In a robot's dirt bin, air has to spin so that coarse dirt flies outward and falls. This part is the outer shell in which it spins; a hollow core inside it takes the cleaned air up.

Datum: a point on the core's axis, 46 mm below the flat underside of the lid's plate. Rising, the axis leans 27° to the left of upright.

- Core: 42 to 45 mm across above the datum, flaring below it to 60 mm at 7 mm and 78 mm at 27 mm along the axis.
- Inlet pipe, 35 mm outside: its axis passes 56 mm left of, 31 mm behind and 21 mm above the datum, heading right and 14° forward, climbing at 30°.
- Joined airtight to the plate, for good.
- It passes the bin's mouth with the lid: up to 47 mm to the right, 50 mm to front and rear.
- Grit, dry dust; 3,000 a year.

The inlet comes in well to one side of the axis, so a round shell turns the stream into a spin by itself. The hood is a cone, 96 mm across at its open rim and narrowing upward. Round the core's neck that leaves a ring for the air, and below it the dirt has a wide way out past the flare.

The rim reaches 43 mm to the right and 48 mm to front and rear, so it passes the bin's mouth.

It is injection moulded in ABS, with a 2.5 mm wall. The cone is its own draft along the axis. The inlet's opening is a notch that starts 22 mm above the rim and runs out through the top edge, so it forms in the mould's opening direction without a slide. The plate closes it above. Round the pipe the notch alone stays open: the pipe ends at the cone's outside, its underside 5.6 mm above the notch's floor, and the gaps at the corners are wider. Air can pass there between hood and bin and carry settled dust back in. So the pipe's designer is asked for a flange on the pipe's end, 2 mm thick, that lies on the cone and overlaps the notch's edges by 3 mm, up to the plate. The hood keeps its outside smooth there, so that the flange can lie flat.

The top is cut off at the slant of the plate's underside, and is welded there ultrasonically. That needs no screws or seal in the dirty air. But a flat edge on the flat plate has no energy director, and its weld can't be relied on to be airtight. So a ridge runs along the edge's middle, 0.5 mm high and 1 mm wide at its foot, that melts into the joint. Its flanks lean 39° from square to the plate, more than the axis's 27°, so it too comes out of the mould without a slide.

The part in CadQuery (millimetres):

```python
"""Separator hood. The origin is the datum, but z runs up the core's leaning axis; x is square to it, to the right, and y is forward."""

import math
import cadquery as cq

WALL = 2.5
DRAFT = 1.0

BIN_SEAM = 271
HOOD_AT, HOOD_TILT = (66, -88, 225), 27
EDGE_AT, EDGE_SIZE = (47, -88), (40.6, 36)  # the middle of the top edge, an ellipse on the plate: its centre and half widths

hood_frame = cq.Location(cq.Vector(*HOOD_AT), cq.Vector(0, 1, 0), -HOOD_TILT)
edge_plane = cq.Plane(hood_frame.inverse * cq.Location(cq.Vector(*EDGE_AT, BIN_SEAM)))


def hood_cone(w):
    return (
        cq.Workplane("XZ")
        .polyline([(0, -w), (48 - w + 0.2 * w, -w), (31 - w, 80), (0, 80)])
        .close()
        .revolve(360, (0, 0, 0), (0, 1, 0))
    )


def ridge_flank(low, high):
    """A ruled loft through ellipses along the middle of the top edge, at levels (height above the edge, growth)."""
    (h0, grow0), (h1, grow1) = low, high
    return (
        cq.Workplane(edge_plane)
        .workplane(offset=h0)
        .ellipse(EDGE_SIZE[0] + grow0, EDGE_SIZE[1] + grow0)
        .workplane(offset=h1 - h0)
        .ellipse(EDGE_SIZE[0] + grow1, EDGE_SIZE[1] + grow1)
        .loft(ruled=True)
    )


def weld_ridge():
    """The weld's energy director, upright as the plate lies: 0.5 high, 1 wide at its foot and 0.2 at its tip."""
    return ridge_flank((-0.1, 0.58), (0.5, 0.1)).cut(ridge_flank((-0.2, -0.66), (0.6, -0.02)))


def notch():
    height = 85 - 22
    inset = height * math.tan(math.radians(DRAFT))
    foot = cq.Sketch().rect(56 - 2 * inset, 46 - 2 * inset).vertices().fillet(3 - inset).reset()
    top = cq.Sketch().rect(56, 46).vertices().fillet(3).reset()
    return (
        cq.Workplane("XY", origin=(-32, -32, 22))
        .placeSketch(foot, top.moved(cq.Location(cq.Vector(0, 0, height))))
        .loft(ruled=True)
    )


under_plate = cq.Workplane(edge_plane).rect(300, 300).extrude(-150)

result = (
    hood_cone(0)
    .intersect(under_plate)
    .union(weld_ridge())
    .cut(hood_cone(WALL))
    .cut(notch())  # the flange asked for on the pipe's end is to cover the notch's edges
)
```
